An upright wall parts a wet cooking bay from a dry column of electrics. Positions are y/z in mm, from the machine's front face and the floor. The bay-side face is flat, at x = 528.

- Outline: 1/499, 1/959, 123/1225, 618/1225, 618/1430, 878/1430, 878/632, 441/612, 441/499.
- Front and back sheets join its upright edges. A 1 mm top sheet covers the slope and the top as far as y 618, its outer face on the outline.
- A 0.8 mm sink and its deck are welded tight to the bay side, their undersides along the outline's bottom edges. A 3 mm bracket for a box tipper's motor is welded to the bay side at y 641 to 644, z 1345 to 1430, and to the sheet above.
- A 6 mm stainless bearing plate joins the column side for good, without a leak, its 82 mm bore at 510/1055 and an 8 mm sensor at 442/1123.
- Passages: M8 rod at 20/968 with a 24 mm washer on the column side, 8 mm sensor at 245/635, 10 mm grommet at 832/1392.
- M4 threads for a guard at 160/1213 and 220/1213, with no access behind.
- Posts carry the drum. Steam and washing water reach the bay side.
- 300 a year; skilled welders are scarce.

The wall carries little but must stay tight and easy to join, so it is one piece of 1 mm stainless 304, laser-cut and folded. Its 13 mm flanges all turn into the column. They give the neighbouring sheets a lap for spot welds, stiffen the long edges and leave the bay side smooth. Spot welds alone don't make these laps tight: water and steam can creep between the spots into the column. Each lap's seam must be closed on the bay side with an unbroken bead of food-grade silicone sealant before the machine is used.

Along the slope and top the flanges sit 1 mm low, so the covering sheet finishes on the outline. The slope's flange stops 39 mm short of each end, which keeps it off the rod's washer.

The hole at the bearing is 88 mm for an 82 mm bore, and the one at its sensor is 14 mm for 8 mm. That leaves 3 mm all round for the weld that seals wall to plate. The guard's two holes are 5.4 mm, for self-clinching M4 nuts, since nobody can hold a nut behind them.

CAD program (FreeCAD, mm):

```python
"""Right wall."""

import math
import FreeCAD as App
import Part
from FreeCAD import Vector

THIN = 0.8
SHEET = 1
BEND_R = 1.5
FLANGE, RELIEF = 13, 1  # folded edges lap for the spot welds, stiffen the sheets and blunt what a hand passes; the slit at each end is welded shut
CLEAR = {3: 3.4, 4: 4.5, 5: 5.5, 6: 6.6, 8: 9}  # clearance holes, ISO 273
CLINCH = {4: (5.4, 7.9, 2), 5: (6.4, 8.7, 2), 6: (8.7, 11, 4)}  # self-clinching nuts: hole, body, height
DEPTH = 880
SILL_Z = 620
TOP_Z = 1225
BAY_LEFT, BAY_RIGHT = 52, 528
BACK_Y = DEPTH - 2 * SHEET
CONSOLE_KNEE_Z, CONSOLE_TOP_Y = 957, 123
NICHE_TOP = 878
SINK_BACK = 440
SINK_Z = 500
DECK_Z = 613
DECK_FALL = 20
WALL_FOOT_Z = SINK_Z - THIN
HOOK_AT = (BAY_RIGHT + 9, 20, 968)
HOOK_D = 8
GROMMET_HOLE = 10  # wherever a hose or a lead passes a sheet
DRUM_X = (BAY_LEFT + BAY_RIGHT) / 2
TILT_Y = 510
TILT_Z = 1055
TRUNNION_HOLE = 82
SEAM = 3  # room for the weld that seals a bearing plate to its wall
PILLAR_OFFSET = 68
HOME_AT = (-PILLAR_OFFSET, PILLAR_OFFSET)
GUARD_SCREWS = [(160, 1213), (220, 1213)]
TIP_Z = 1392
CABINET_Z = 1430
CABINET_CORNER = (488, 618)
PAN_AT = (DRUM_X, 245)
SENSOR_D, PAN_SENSOR = 8, (PAN_AT[1], 635)  # M8 x 1 barrels
X = Vector(1, 0, 0)


def side(y, z):
    """Point on the wall's inner face."""
    return Vector(BAY_RIGHT, y, z)


def holes(diameter, middles):
    """Cutters for round holes of one size."""
    return [Part.makeCylinder(diameter / 2, SHEET, side(*middle), X) for middle in middles]


def flange(sheet, start, end, inset=0, trim=0, width=FLANGE):
    """Folds a flange on the sheet. The sheet lies left of start to end, and the flange stands to the right of the wall, along +X.
    Inset sinks it under a sheet that it carries; trim shortens it at both ends."""
    start, end = side(*start), side(*end)
    length = (end - start).Length - 2 * trim
    along = (end - start).normalize()
    inward = X.cross(along)
    bend = BEND_R + SHEET
    root = inset + bend + RELIEF

    def at(u, v):
        return start + along * trim + inward * u + X * v

    def arc_middle(radius):
        reach = bend - radius * math.sqrt(0.5)
        return at(inset + reach, reach)

    slot = Part.Face(Part.makePolygon([at(-SHEET, 0), at(root, 0), at(root, SHEET), at(-SHEET, SHEET), at(-SHEET, 0)]))
    slot.translate(along * -RELIEF)
    sheet = sheet.cut(slot.extrude(along * (length + 2 * RELIEF)))

    section = Part.Wire([
        Part.makeLine(at(inset, width), at(inset, bend)),
        Part.Arc(at(inset, bend), arc_middle(bend), at(inset + bend, 0)).toShape(),
        Part.makeLine(at(inset + bend, 0), at(root, 0)),
        Part.makeLine(at(root, 0), at(root, SHEET)),
        Part.makeLine(at(root, SHEET), at(inset + bend, SHEET)),
        Part.Arc(at(inset + bend, SHEET), arc_middle(BEND_R), at(inset + SHEET, bend)).toShape(),
        Part.makeLine(at(inset + SHEET, bend), at(inset + SHEET, width)),
        Part.makeLine(at(inset + SHEET, width), at(inset, width)),
    ])
    return sheet.fuse(Part.Face(section).extrude(along * length)).removeSplitter()


CONSOLE_EDGE = [(SHEET, CONSOLE_KNEE_Z + 2 * SHEET), (CONSOLE_TOP_Y, TOP_Z)]
COLUMN_FRONT = [((SHEET, CONSOLE_KNEE_Z - 2), (SHEET, NICHE_TOP)), ((SHEET, NICHE_TOP), (SHEET, SILL_Z))]
WALL_REAR_Z, FLANGE_TRIM = DECK_Z + DECK_FALL, 5
WALL_FOOT = [(BACK_Y, DECK_Z + DECK_FALL - THIN), (SINK_BACK + THIN, DECK_Z - THIN), (SINK_BACK + THIN, WALL_FOOT_Z), (SHEET, WALL_FOOT_Z)]
TIP_LEAD = (832, TIP_Z)  # the grommet's hole in this wall

outline = [*WALL_FOOT, *CONSOLE_EDGE, (CABINET_CORNER[1], TOP_Z), (CABINET_CORNER[1], CABINET_Z), (BACK_Y, CABINET_Z)]
wall = Part.Face(Part.makePolygon([side(*corner) for corner in outline + outline[:1]])).extrude(X * SHEET)
wall = wall.cut([
    *holes(TRUNNION_HOLE + 2 * SEAM, [(TILT_Y, TILT_Z)]),
    *holes(SENSOR_D + 0.4, [PAN_SENSOR]),
    *holes(SENSOR_D + 2 * SEAM, [(TILT_Y + HOME_AT[0], TILT_Z + HOME_AT[1])]),
    *holes(CLINCH[4][0], GUARD_SCREWS),
    *holes(GROMMET_HOLE, [TIP_LEAD]),
    *holes(CLEAR[HOOK_D], [HOOK_AT[1:]]),
])
for edge in (((BACK_Y, WALL_REAR_Z), (BACK_Y, TOP_Z)), ((BACK_Y, TOP_Z), (BACK_Y, CABINET_Z)), *COLUMN_FRONT):
    wall = flange(wall, *edge, trim=FLANGE_TRIM)
wall = flange(wall, (CABINET_CORNER[1], TOP_Z), (CONSOLE_TOP_Y, TOP_Z), inset=SHEET, trim=2 * FLANGE_TRIM)
wall = flange(wall, (CONSOLE_TOP_Y, TOP_Z), (0, CONSOLE_KNEE_Z), inset=SHEET, trim=3 * FLANGE)  # short of the hook's washer

result = wall
Part.show(result)
```
